- The pressure tube of the hydraulic cylinder that raises a demolition machine's first boom.
- Datum: the shoulder of the end cap; lengths run toward the rod.
- Cap: 80 mm in diameter, with a spigot of 70.9 mm diameter and 3 mm length.
- Piston: seals and guide tape for a 70 mm bore, 32 mm long, stroke 352 mm. It starts from the spigot's face.
- At the rod end a collar slides over the tube. Its socket is 79 mm in diameter and 14 mm deep. The gland inside it stops the piston at the tube's end.
- Oil at 165 bar on either side of the piston, which pushes with 63 kN.
- Falling debris; 150 a year.

Spigot, piston and stroke add up to the length: 3 + 32 + 352 = 387 mm. S355 tube welds well to cap and collar. It is sawn, turned at both ends and honed to 70 mm.

The outside matches the cap at 80 mm. A 5 mm wall then sees 16.5 × 70 / (2 × 5) = 116 MPa. At the very lip of the mouth about 2.5 mm remains, which gives 246 MPa even without help from the collar around it.

At the cap end the bore opens to 71 mm to centre the spigot, and a bevel down to 73 mm makes half of a V seam. At the other end the outside is turned to 78.9 mm for the collar. A 5 mm long cone, opening to 73 mm, squeezes the piston's seal in gently instead of cutting it.

The part in CadQuery (millimetres):

```python
"""Boom 1 barrel."""

import cadquery as cq

BORE = 70
BARREL_D = 80
SLIDE_PLAY = 0.1
EYE_NECK = 36
GUARD_NECK = 66
PISTON_L = 32
SPIGOT_D, SPIGOT, ROOT_D, BEVEL = 71, 3, 73, 2.5  # the cap centres in the barrel, under a V seam
SKIRT_D, SKIRT = 79, 14  # the collar centres on the barrel, and is welded at the end of its skirt
MOUTH_D = 73
CONE = 5
RAMS = {"Boom 1": (635.5, 352, EYE_NECK), "Boom 2": (607.5, 352, GUARD_NECK), "Boom 3": (621.5, 377, GUARD_NECK),
        "Tilt": (707, 272, GUARD_NECK), "Leg": (413.5, 197, EYE_NECK)}  # closed length, stroke, neck of the rod's eye


def turned(profile):
    """Revolves a profile of (diameter, height) about the Z axis."""
    return cq.Workplane("XZ").polyline([(d / 2, z) for d, z in profile]).close().revolve(360, (0, 0, 0), (0, 1, 0))


def barrel_length(ram):
    return SPIGOT + RAMS[ram][1] + PISTON_L


ram = "Boom 1"

end, seat = barrel_length(ram), SKIRT_D - SLIDE_PLAY
barrel = turned([(SPIGOT_D, 0), (ROOT_D, 0), (BARREL_D, BEVEL), (BARREL_D, end - SKIRT - 2), (seat, end - SKIRT - 1), (seat, end - 0.5), (seat - 1, end),
                 (MOUTH_D, end), (BORE, end - CONE), (BORE, SPIGOT + 1), (SPIGOT_D, SPIGOT + 0.5)])

result = barrel
```
